Each folding leg of a drone is moved by a nut that travels along a screw. This part is that screw, driven by a small gearmotor. Distances run outward from the face of the thrust washer on the motor's side.

- Gearmotor shaft: 3 mm, with a flat 1 mm from its axis; it stands 3.5 mm beyond the washer.
- Nut: M4 thread, 7 mm long. It covers 7.5 to 14.5 mm with the leg up, and 28.3 to 35.3 mm with it down.
- Two fork blades, 6.6 mm apart, straddle the axis and come in to 5 mm.
- Outer end: a washer face at 36.2 mm with a 2.2 mm bore, then a block with a 2.3 mm hole from 36.5 mm.
- Thrust: up to 72 N either way, at about 300 rpm.
- The leg must stay put with the motor off.
- Outdoors, greased; 2,000 a year.

An M4 thread with 0.7 mm pitch climbs at only 3.6°, less than the friction angle of greased steel on brass, so the leg cannot drive it back. It runs from 7.4 to 36 mm and covers the nut at both ends of its travel.

The part is turned from 303 stainless, which cuts clean threads and does not rust. The hub is 7 mm across for 4.6 mm, then steps down to 6 mm so that it passes between the fork blades. Its 3.03 mm bore is 3.8 mm deep, and an M2 cross hole takes a set screw onto the shaft's flat. A 3 mm neck gives the threading tool room to run out; at 72 N it sees 10 MPa.

The threaded part ends 0.2 mm short of the outer washer, which gives end play. A 2 mm journal, 4.5 mm long, floats in the block's hole, because the motor shaft and the nut already guide the screw.

CAD program (CadQuery, mm):

```python
"""Lead screw."""

import cadquery as cq

LEAD_IN = 0.3
WALL_Y = 61
WALL_T = 5
BLOCK_Y = 103
BLOCK_BORE = 2.3
N20_SHAFT = (3, 9)
THRUST_WASHER = (7, 3.2, 0.5)
END_WASHER = (5, 2.2, 0.3)  # brass, on the journal: the lead screw's shoulder turns on it as the leg rises
LEAD_D, HUB_D, HUB_L, HUB_BORE_L, HUB_SCREW, END_PLAY = 4, 7, 4.6, 3.8, 2.1, 0.2
HUB_STEP = (6, 6.3)
LEAD_RELIEF = (3, 1.1)
JOURNAL = (BLOCK_BORE - 0.3, 4.5)  # floats, since motor and nut guide the screw


def spun(profile):
    """The solid that a profile of (radius, z) gives about the z axis."""
    return cq.Workplane("XZ").polyline(profile).close().revolve(360, (0, 0), (0, 1))


HUB_Y = WALL_Y + WALL_T + THRUST_WASHER[2]
LEAD_START, LEAD_END = HUB_STEP[1] + LEAD_RELIEF[1], BLOCK_Y - END_WASHER[2] - END_PLAY - HUB_Y
LEAD_HUB = [(HUB_D / 2 - LEAD_IN, 0), (HUB_D / 2, LEAD_IN), (HUB_D / 2, HUB_L), (HUB_STEP[0] / 2, HUB_L), (HUB_STEP[0] / 2, HUB_STEP[1])]
LEAD_NECK = [(LEAD_RELIEF[0] / 2, HUB_STEP[1]), (LEAD_RELIEF[0] / 2, LEAD_START), (LEAD_D / 2, LEAD_START)]
LEAD_TIP = [(LEAD_D / 2, LEAD_END - LEAD_IN), (LEAD_D / 2 - LEAD_IN, LEAD_END), (JOURNAL[0] / 2, LEAD_END),
            (JOURNAL[0] / 2, LEAD_END + JOURNAL[1] - LEAD_IN), (JOURNAL[0] / 2 - LEAD_IN, LEAD_END + JOURNAL[1])]

screw = spun([(0, 0), *LEAD_HUB, *LEAD_NECK, *LEAD_TIP, (0, LEAD_END + JOURNAL[1])])
screw = screw.cut(cq.Workplane("XY").circle((N20_SHAFT[0] + 0.03) / 2).extrude(HUB_BORE_L))
screw = screw.cut(cq.Workplane("XZ").center(0, HUB_SCREW).circle(2 / 2).extrude(-HUB_D))

result = screw
```
